This sliding sleeve shuts the socket of a coolant connector and, while shut, also keeps its locking balls out. Measure back from its front face.

- A fixed rod with a 6.15 mm head fills its bore, face flush. The rod's O-ring, on a 3.65 mm groove, has 1.5 mm cord and sits at 5 mm; behind 6.5 mm the rod thins to 3 mm.
- The housing's 11 mm bore has an O-ring at 4.2 mm, 1.5 mm cord in a 13.5 mm groove. At 5.9 mm a 45° shoulder widens the bore to 12.7 mm and must stop the sleeve.
- Eight 3.175 mm balls rest on it at 0.8 mm. The plug's nose, 10.85 mm with R0.3 edges, pushes it back 15 mm and takes its place under balls and O-ring.
- A spring, 9.9 mm inside and 12.1 outside, seats at 7.3 mm and pushes with 23 to 36 N.
- Closing must not be slowed by trapped liquid. Flow area is at least 19.6 mm².
- Water-glycol at 20 bar; 500 couplings; 5,000 sleeves a year.

Balls and O-ring must pass from sleeve to plug without noticing the joint, so the outside copies the nose: 10.85 mm, with an R0.3 front edge. That radius exceeds the O-ring's 0.175 mm of squeeze, so it leads the ring on, yet the notch is small enough for a ball to bridge.

The 6.3 mm bore squeezes the rod's ring by 12% and leaves 24 mm² round the shank when open. It is parallel for 6.5 mm, then widens to 7.8 mm at the rear.

A 12.35 mm flange carries the 45° stop. At 20 bar the sleeve is pushed forward with 123 N, plus 23 N from the spring. The flange clears the chamber by 0.175 mm a side, so coolant slips past as the valve shuts. A 9.4 mm heel centres the spring.

I turn it from 6061-T6, with both seal faces in one chucking. Hard anodising resists the balls, and polishing to Ra 0.4 afterwards spares the rings.

CAD program (FreeCAD, mm):

```python
"""Valve sleeve. Its rear end lies at z = 0 and its front face, the brief's datum, at z = 9.8."""

import FreeCAD as App
import Part
from FreeCAD import Vector

PLAY = 0.15  # off the shaft in the close fits; the hard anodising takes up 0.08 of it
EDGE = 0.2
GROOVE_W = 1.8
FLOOR_Z = 25.5
FOOT_L = 1.2
FOOT_PLAY = 0.1
LENGTH = 72.4  # the mouth
HOUSING_AT = FLOOR_Z + FOOT_L + FOOT_PLAY
HOUSING_L = LENGTH - HOUSING_AT
CHAMBER_D = 12.7
NOSE_BORE = 11
WALL = 0.8
SNAP_WIRE = 1.6
SNAP_Z = HOUSING_L - 1.5 * SNAP_WIRE
BALL_Z = SNAP_Z - 3.3
NOSE_GROOVE_Z = BALL_Z - 3.4
SHOULDER_Z = NOSE_GROOVE_Z - GROOVE_W / 2 - WALL  # the 45 degree stop of the valve sleeve
FACE_X = HOUSING_AT + BALL_Z + 0.8  # the flat faces of rod and valve sleeve, just ahead of the balls' centres
NOSE_D, VALVE_BORE, VALVE_L = NOSE_BORE - PLAY, 6.3, 9.8
VALVE_D = CHAMBER_D - 0.35  # coolant passes round it, so that the valve shuts at once
HEEL_D, HEEL_BORE, HEEL_L = 9.4, 7.8, 2.5  # centres the valve spring
FACE_R = 0.3  # more than the O-rings' squeeze, and so small that rings and balls bridge the joint with the plug
VALVE_AT = FACE_X - VALVE_L
HEAD_L = 6.5
STOP_Z = HOUSING_AT + SHOULDER_Z - VALVE_AT
VALVE_HEEL = [(HEEL_D - 2 * EDGE, 0), (HEEL_D, EDGE), (HEEL_D, HEEL_L), (VALVE_D - 2 * EDGE, HEEL_L), (VALVE_D, HEEL_L + EDGE)]
VALVE_OUTSIDE = [(VALVE_D, STOP_Z - (VALVE_D - NOSE_BORE) / 2), (NOSE_D, STOP_Z + PLAY / 2), (NOSE_D, VALVE_L)]
VALVE_INSIDE = [(HEEL_BORE, 0), (VALVE_BORE, VALVE_L - HEAD_L), (VALVE_BORE, VALVE_L)]


def turned(outside, inside):
    """The solid that sweeps about z between two outlines."""
    outline = outside + inside[::-1]
    points = [Vector(d / 2, 0, z) for d, z in outline]
    face = Part.Face(Part.makePolygon(points + points[:1]))
    return face.revolve(Vector(0, 0, 0), Vector(0, 0, 1), 360)


valve = turned(VALVE_HEEL + VALVE_OUTSIDE, VALVE_INSIDE)
front_edges = [
    e for e in valve.Edges
    if isinstance(e.Curve, Part.Circle) and abs(e.Curve.Center.z - VALVE_L) < 1e-6
]
valve = valve.makeFillet(FACE_R, front_edges)

result = valve
Part.show(result)
```
